Behind a robot's elbow, a belt with its two pulleys, a small brake with its thin lead and three bent cables need closing off to IP30, and fitters must be able to get at them. The cover stands on a flat metal face 92 mm wide, from 5 mm below the elbow axis to 81 mm above it. A recess for the motor plate opens in this face, from 20.3 mm left to 42.3 mm right of the centreline and from 14.7 to 73.3 mm height. M3 threads lie on the centreline at 10 mm height and 20 mm to each side at 77 mm. The brake's flange is 28 mm square, centred 24.4 mm to the right at 55 mm height, and may shift 1.5 mm either way. The flange reaches 22.5 mm from the face, and a 27 mm round body behind it reaches 27.5 mm. The cables reach 33 mm. Outside, a glued mount guides three light hoses. Annual quantity is 800.

The job is a light, removable shell with no structural load. I mould it in coloured ABS with 2 mm walls, so it needs no paint.

The rim is 88 × 75 mm and stands round the recess on the metal face. Only on the right does its wall overhang the recess, by 0.3 mm; the other 1.7 mm bears. The depth of 36 mm leaves 34 mm inside, 1 mm beyond the cables. The sides lean 2° for release. The outer edge is rounded 10 mm; with the brake at the end of its shift, the wall still clears its flange by 1.3 mm.

Three M3 screws sit in wells near the edge. Each well runs out through the side and the back, so both mould halves pull straight and no slides are needed. Under each head are 2 mm of plastic, and the 3.8 mm holes let the cover grow with heat against the metal. The flat back gives the hose mount a place to stick.

The model, in CadQuery:

```python
"""Elbow cover. The origin is on the elbow axis, with z up and x to the right as seen from the robot's front. The metal face is at y = 47, and the cover stands out from it toward +y."""

import math
import cadquery as cq

COVER_DRAFT = math.tan(math.radians(2))
COVER_WALL = 2

ELBOW_REAR = 47
ELBOW_COVER_DEEP = 36
ELBOW_COVER, ELBOW_COVER_SCREWS = (-44, 44, 6, 81, 12), [(-20, 77, 90), (20, 77, 90), (0, 10, 270)]

SCREW_WELL, COVER_FLOOR, COVER_HOLE = 6.4, 2, 3.8  # the recess for a screw's head, the plastic under it, and a hole that lets the cover grow
SLOT_RUN = 12


def hood(edge, wall=0):
    """A drafted body with a rounded top, or the room inside its wall."""
    u0, u1, v0, v1, r = ELBOW_COVER
    deep = ELBOW_COVER_DEEP - wall

    def outline(grow):
        return cq.Sketch().rect(u1 - u0 + 2 * grow, v1 - v0 + 2 * grow).vertices().fillet(r + grow)

    return (
        cq.Workplane("XZ", origin=((u0 + u1) / 2, ELBOW_REAR, (v0 + v1) / 2))
        .placeSketch(
            outline(-wall),
            outline(-wall - COVER_DRAFT * deep).moved(cq.Location((0, 0, -deep))),
        )
        .loft(ruled=True)
        .faces(">Y")
        .edges()
        .fillet(edge - wall)
    )


def slot(u, v, way, a, b, d):
    """A slot from y = a to y = b that opens toward the edge and widens by the draft."""
    end_d = d + COVER_DRAFT * (b - a)
    middle = v + SLOT_RUN / 2 * math.sin(math.radians(way))
    return (
        cq.Workplane("XZ", origin=(u, a, middle))
        .slot2D(SLOT_RUN + d, d, 90)
        .workplane(offset=a - b)
        .slot2D(SLOT_RUN + end_d, end_d, 90)
        .loft(ruled=True)
    )


outside = hood(10)
inside = hood(10, COVER_WALL)

# Sinks a well for each screw into the outside and stands its boss in the inside. A well at the edge opens outward.
for u, v, way in ELBOW_COVER_SCREWS:
    well = slot(u, v, way, ELBOW_REAR + COVER_FLOOR, ELBOW_REAR + 40, SCREW_WELL)
    boss = slot(u, v, way, ELBOW_REAR - 1, ELBOW_REAR + 40, SCREW_WELL + 2.8)
    hole = cq.Workplane(
        obj=cq.Solid.makeCone(
            COVER_HOLE / 2,
            (COVER_HOLE + 0.2) / 2,
            5,
            cq.Vector(u, ELBOW_REAR, v),
            cq.Vector(0, 1, 0),
        )
    )
    outside = outside.cut(well).cut(hole)
    inside = inside.cut(boss)

result = outside.cut(inside)
```
